- The upright inside a camera lift's column; it guides the carriage and stiffens the column.
- Datum: its lower end, and the face that carries the guides; y is across that face.
- Seats in the column's foot and cap are 1352 mm apart. Each holds it by two M8 screws along its length at y ±30, 22 mm behind the face.
- Two size 15 guide rails, 1220 mm long, at y ±40. M4 screws every 60 mm, the first at 139. They must lie parallel.
- Ball screw axis 25 mm before the face. The blocks for its bearing and motor take M5 bolts at y ±24, at 103 and 40.
- Three M12 sensors, 48 mm long, look out of the face at y 0, at 145, 229 and 1320.
- Five clips hold the sensors' leads on the left side, seen from the ball screw (y −60). Each takes an M4 screw 12 mm behind the face, at 125, 405, 685, 965 and 1245.
- The cap must sit true to the screw.
- Load: 120 N at 1375, square to the face.
- Room: 50 mm deep, 140 mm wide.
- 50 a year, in humid air.

A long straight piece with the same section throughout suits a hollow profile: 40 × 120 mm in 6063-T6, not counting the rails' shoulders, sawn to length. Under each rail its wall is 7 mm thick, to hold the rails' M4 and the blocks' M5 threads. The sides are 4 mm thick and hold the clips' M4 threads. Two round ports run inside it and take the M8 screws at both ends.

No profile is straight enough for guides, so the rail seats are milled, with a shoulder 3 mm high outside each. The rails are pushed against the shoulders, which makes them parallel without measuring. Both ends are milled in the same set-up, so foot and cap sit square. Two 3 mm dowel holes in the top end locate the cap on the screw's axis.

Faces and sides alone give 2.2 × 10⁵ mm⁴. Pushed with 120 N at 1375 mm, the spine then bends by 120 × 1375³ / (3 × 69,000 × 2.2 × 10⁵) = 7 mm, and springs back. The sensors screw into M12 × 1 threads from behind. It is anodised.

The part in FreeCAD (millimetres):

```python
"""Spine. Its lower end lies on z = 0; the face that carries the guides lies on x = -32 and looks toward +x. The _Z constants count from the ground."""

import FreeCAD as App
import Part
from FreeCAD import Vector

X, Y, Z = Vector(1, 0, 0), Vector(0, 1, 0), Vector(0, 0, 1)
SIDES = (-1, 1)
CORE = {2.5: 2.05, 3: 2.5, 4: 3.3, 5: 4.2, 6: 5, 8: 6.8}
REAM_STOCK, REAM_SHORT = 0.2, 0.5
DECK_Z = 460
CLIP_SCREW = 14
RAIL_H = 15
SADDLE_T = 4
SADDLE_Z = DECK_Z + RAIL_H
COLUMN_TOP = 1870
FOOT_Z = SADDLE_Z + SADDLE_T
FOOT_H = 18
CAP_T = 12
CAP_SPIGOT = 13
CAP_Z = COLUMN_TOP - CAP_T - CAP_SPIGOT
SCREW_X, SCREW_RISE = -7, 25  # the ball screw's axis, and its height over the spine
SPINE_FACE = SCREW_X - SCREW_RISE
SPINE, SPINE_R, SPINE_WALL, SPINE_SIDE, SPINE_WEB, SPINE_SEAT = (40, 120), 4, 2.2, 4, 2, 2
SPINE_LAND, SPINE_LAND_Y, PORT_Y, PORT_BOSS, PORT_TAP = 7, (18, 52), 30, 13, 26
SPINE_X = SPINE_FACE - SPINE[0] / 2
SPINE_Z = (FOOT_Z + FOOT_H - SPINE_SEAT, CAP_Z + SPINE_SEAT)
SPINE_L = SPINE_Z[1] - SPINE_Z[0]
PORTS = [(SPINE_X - 2, s * PORT_Y) for s in SIDES]
CAP_DOWEL, CAP_DOWELS = (3, 10), [(SPINE_FACE - SPINE_LAND / 2, s * 45) for s in SIDES]  # they put the top bearing on the screw's axis
RISER, CLIPS_Z = (-58, -SPINE[1] / 2), (620, 900, 1180, 1460, 1740)  # the sensors' leads climb on the spine's side at -y
GUIDE_Y = 40
GUIDE_Z = 624
GUIDE_L = 1220
GUIDE_PITCH = 60
GUIDE_W = 15
GUIDE_HOLES_Z = [GUIDE_Z + GUIDE_L % GUIDE_PITCH / 2 + GUIDE_PITCH * k for k in range(GUIDE_L // GUIDE_PITCH + 1)]
SHOULDER_Y, SHOULDER_H, SHOULDER_SHORT = GUIDE_Y + GUIDE_W / 2, 3, 8  # two milled shoulders line up the rails
LIFT_STROKE, FINGER_GAP = 1090, 25  # at both ends of its stroke the carriage leaves room for a finger before the buffers
LIFT_RANGE = (-FINGER_GAP, LIFT_STROKE + FINGER_GAP)
CARRIAGE_Z = 658
BUFFER_H = 25
THRUST_Z = CARRIAGE_Z + LIFT_RANGE[0] - BUFFER_H  # the top of the screw's block
JOURNAL_L = 36
DRIVE_END = (10, 15)
BLOCK_BOLT_Y = 24
BLOCK_PLAY = 0.2  # the blocks for the screw's bearing and motor are pushed against the shoulder at -y, and clear the other
BLOCK_W = 2 * SHOULDER_Y - BLOCK_PLAY
THRUST_BLOCK = (BLOCK_W, 20)
LIFT_SHAFT = (8, 25)
MOTOR_MOUNT = (BLOCK_W, 14)
LIFT_MOTOR_Z = THRUST_Z - JOURNAL_L - DRIVE_END[1] - 4 - LIFT_SHAFT[1]
BLOCK_BOLTS_Z = (THRUST_Z - THRUST_BLOCK[1] / 2, LIFT_MOTOR_Z + MOTOR_MOUNT[1] / 2)
SWITCH = (12, 48)
SWITCHES_Z = (640, 724, 1815)


def rods(points, way, d, length):
    """Cylinders that start at the points and run along way."""
    return [Part.makeCylinder(d / 2, length, Vector(*p), way) for p in points]


def reamed(points, way, d, depth):
    """Blind holes for dowels; the drill goes further than the reamer."""
    return rods(points, way, d, depth) + rods(points, way, d - REAM_STOCK, depth + REAM_SHORT)


def block(xs, ys, zs):
    """A box between two limits on each axis."""
    return Part.makeBox(abs(xs[1] - xs[0]), abs(ys[1] - ys[0]), abs(zs[1] - zs[0]),
                        Vector(min(xs), min(ys), min(zs)))


def on_z(spots, z=0):
    return [(x, y, z) for x, y in spots]


def round_uprights(solid, radius):
    """Fillet all the edges that run along z."""
    return solid.makeFillet(radius, [e for e in solid.Edges if e.BoundBox.ZLength > 1])


def spine_profile():
    """A hollow 40 x 120 extrusion with two lands for the rails and two screw ports."""
    w, d = SPINE
    xs, zs = (SPINE_FACE - w, SPINE_FACE), (0, SPINE_L)
    body = round_uprights(block(xs, (-d / 2, d / 2), zs), SPINE_R)
    hollow = block((xs[0] + SPINE_WALL, xs[1] - SPINE_WALL), (-d / 2 + SPINE_SIDE, d / 2 - SPINE_SIDE), zs)
    webs = [block(xs, (s * PORT_Y - SPINE_WEB / 2, s * PORT_Y + SPINE_WEB / 2), zs) for s in SIDES]
    lands = [block((SPINE_FACE - SPINE_LAND, SPINE_FACE), (s * SPINE_LAND_Y[0], s * SPINE_LAND_Y[1]), zs) for s in SIDES]
    bosses = rods(on_z(PORTS), Z, PORT_BOSS, SPINE_L)
    chambers = [round_uprights(c, 1) for c in hollow.cut(webs + lands + bosses).Solids]
    return body.cut(chambers + rods(on_z(PORTS), Z, CORE[8], SPINE_L))


def spine_taps():
    """Points, direction, thread and wall of the holes in the spine's sides."""
    foot = SPINE_Z[0]
    return [([(SPINE_FACE, s * GUIDE_Y, z - foot) for s in SIDES for z in GUIDE_HOLES_Z], -X, 4, SPINE_LAND),
            ([(SPINE_FACE, s * BLOCK_BOLT_Y, z - foot) for s in SIDES for z in BLOCK_BOLTS_Z], -X, 5, SPINE_LAND),
            ([(RISER[0] + CLIP_SCREW, RISER[1], z - foot) for z in CLIPS_Z], Y, 4, SPINE_SIDE)]


def switch_taps():
    return [(SPINE_FACE - SPINE[0], 0, z - SPINE_Z[0]) for z in SWITCHES_Z]


shoulders = [block((SPINE_FACE, SPINE_FACE + SHOULDER_H), (s * SHOULDER_Y, s * SPINE_LAND_Y[1]), (SHOULDER_SHORT, SPINE_L - SHOULDER_SHORT))
             for s in SIDES]
spine = spine_profile().fuse(shoulders).removeSplitter()

holes = rods(on_z(PORTS), Z, 8, PORT_TAP)
holes += rods(on_z(PORTS, SPINE_L), -Z, 8, PORT_TAP)
for taps in spine_taps():
    holes += rods(*taps)
holes += rods(switch_taps(), X, SWITCH[0], SPINE[0])
holes += reamed(on_z(CAP_DOWELS, SPINE_L), -Z, CAP_DOWEL[0], CAP_DOWEL[1] / 2)

result = spine.cut(holes)
Part.show(result)
```
